Around the heated hopper of a countertop rice machine goes a shell that hides the frame and carries the rim above it. Coordinates are from the machine's centre on the table, y to the rear. It starts on a waist cover whose top slopes from z 379 at y -235 up 5° to the rear, with a locating lip 4 mm high inside. It ends at z 545, under the rim. Two side frames offer their top faces at z 542, with M4 threads at x ±163, y -150, 20 and 190. The hopper, 296 mm wide from y -183 to 203, lifts out upward. Hinge posts 3 mm thick pass at x ±157 to 160, y 221 to 242.5. Two reed switches sit on top at (±92, -207), each with M3 screws 16 mm apart; their leads go down between them. Control panel parts 280 mm wide reach in from the front, up to z 531. They are screwed to a bracket inside the shell, which hangs under its top at z 542; the switches' M3 screws go through into threads in this bracket and carry the panel. Steam and wet cloths are normal. Yearly need: 1,200.

A large, light cover with a flange and many holes suits injection moulding in ABS V0, with a 3 mm wall. The sides lean in by 2° toward the top, which serves as draft, so the core leaves downward without slides for the walls. At the top it is 360 mm wide and runs from y -226 to 247.

The lower edge follows the waist's slope with a 0.3 mm gap.

The top flange lies between rim and side frames, and the same six M4 screws clamp all three. Its opening is 306 mm wide, from y -192 to 222, which leaves 5 mm each side of the hopper. Slots 5 mm wide let the hinge posts through, 1 mm clear on each face.

The front has a window 312 mm wide at its top and open at the bottom. The panel's parts go in from the front, and the panel's face covers the edge. An 8 mm hole in the flange takes the switch leads.

CAD program (CadQuery, mm):

```python
"""Upper shell."""

from math import cos, radians, sin, sqrt, tan
import cadquery as cq

WALL = 3.0
COVER_DRAFT = tan(radians(2))
SEAM = 0.3
CLEAR = {3: 3.4, 4: 4.5, 5: 5.5, 6: 6.6}
PLATE = 3.0
SHELL_PLAN = (180, -226, 247, 1700, 34, 21)
SHOULDER_Y, SHOULDER_Z, SHOULDER_ANGLE = -235, 379, 5
SHELL_TOP = 545
SHELL_OPENING = (153, -192, 222)
SHELL_WINDOW = (156, 532)
RIM_WELLS = [(x, y) for x in (-163, 163) for y in (-150, 20, 190)]
HINGE_POST_X = 157
HINGE_POST_SPAN = (221, 242.5)
REED_Y, REED_PITCH = -207, 16
REED_X = 92  # the magnets of lid and hopper each stand over one end of their reed, so that the flux runs along its blades
SHOULDER = cq.Plane((0, SHOULDER_Y, SHOULDER_Z), (1, 0, 0), (0, -sin(radians(SHOULDER_ANGLE)), cos(radians(SHOULDER_ANGLE))))


def level(z):
    return cq.Workplane("XY", origin=(0, 0, z))


def plan(sizes, z, inset=0.0):
    """A cover's outline from above: straight sides and back, a bowed front and four round corners."""
    half, front, rear, bow, front_r, rear_r = sizes
    bow_y = front + bow  # centre of the bow
    corner_x = half - front_r  # centre of the front corner
    corner_y = bow_y - sqrt((bow - front_r) ** 2 - corner_x**2)
    reach = (bow - inset) / (bow - front_r)
    bow_end = (corner_x * reach, bow_y - (bow_y - corner_y) * reach)
    side, back = half - inset, rear - inset
    return (
        level(z)
        .moveTo(side, rear - rear_r)
        .lineTo(side, corner_y)
        .tangentArcPoint(bow_end, relative=False)
        .threePointArc((0, front + inset), (-bow_end[0], bow_end[1]))
        .tangentArcPoint((-side, corner_y), relative=False)
        .lineTo(-side, rear - rear_r)
        .tangentArcPoint((-(half - rear_r), back), relative=False)
        .lineTo(half - rear_r, back)
        .tangentArcPoint((side, rear - rear_r), relative=False)
        .close()
        .val()
    )


def shell_body(inset=0.0, bottom=370, top=SHELL_TOP):
    outlines = [plan(SHELL_PLAN, z, inset - COVER_DRAFT * (top_z - z)) for top_z, z in ((SHELL_TOP, bottom), (SHELL_TOP, top))]
    return cq.Workplane(obj=cq.Solid.makeLoft(outlines, True))


def shell_window():
    half, top = SHELL_WINDOW
    return (
        cq.Workplane("XZ", origin=(0, -195, 0))
        .polyline([(half + 9, 360), (half, top), (-half, top), (-half - 9, 360)])
        .close()
        .extrude(50)
        .edges("|Y")
        .edges(">Z")
        .fillet(5)
    )


def shell_opening():
    half, front, rear = SHELL_OPENING
    return (
        level(SHELL_TOP)
        .center(0, (front + rear) / 2)
        .rect(2 * half, rear - front)
        .extrude(-WALL)
        .edges("|Z")
        .fillet(20)
    )


def post_slots():
    """Where the lid's hinge posts pass through shell and rim."""
    front, rear = HINGE_POST_SPAN[0] - 1.5, HINGE_POST_SPAN[1] + 0.8
    return (
        level(SHELL_TOP)
        .pushPoints([(side * (HINGE_POST_X + PLATE / 2), (front + rear) / 2) for side in (-1, 1)])
        .rect(PLATE + 2, rear - front)
        .extrude(-WALL)
        .edges("|Z")
        .fillet(1)
    )


REED_SCREWS = [(x + k * REED_PITCH / 2, REED_Y) for x in (-REED_X, REED_X) for k in (-1, 1)]


def make_upper_shell():
    below_shoulder = cq.Workplane(SHOULDER).workplane(offset=SEAM).rect(1000, 2000).extrude(-200)
    return (
        shell_body()
        .cut(shell_body(WALL, 360, SHELL_TOP - WALL))
        .cut(below_shoulder)
        .cut(shell_window())
        .cut(shell_opening())
        .cut(post_slots())
        .copyWorkplane(level(SHELL_TOP))
        .pushPoints(RIM_WELLS)
        .hole(CLEAR[4], WALL)
        .pushPoints(REED_SCREWS)
        .hole(CLEAR[3], WALL)
        .pushPoints([(0, REED_Y)])  # for the reed switches' leads
        .hole(8, WALL)
    )


result = make_upper_shell()
```
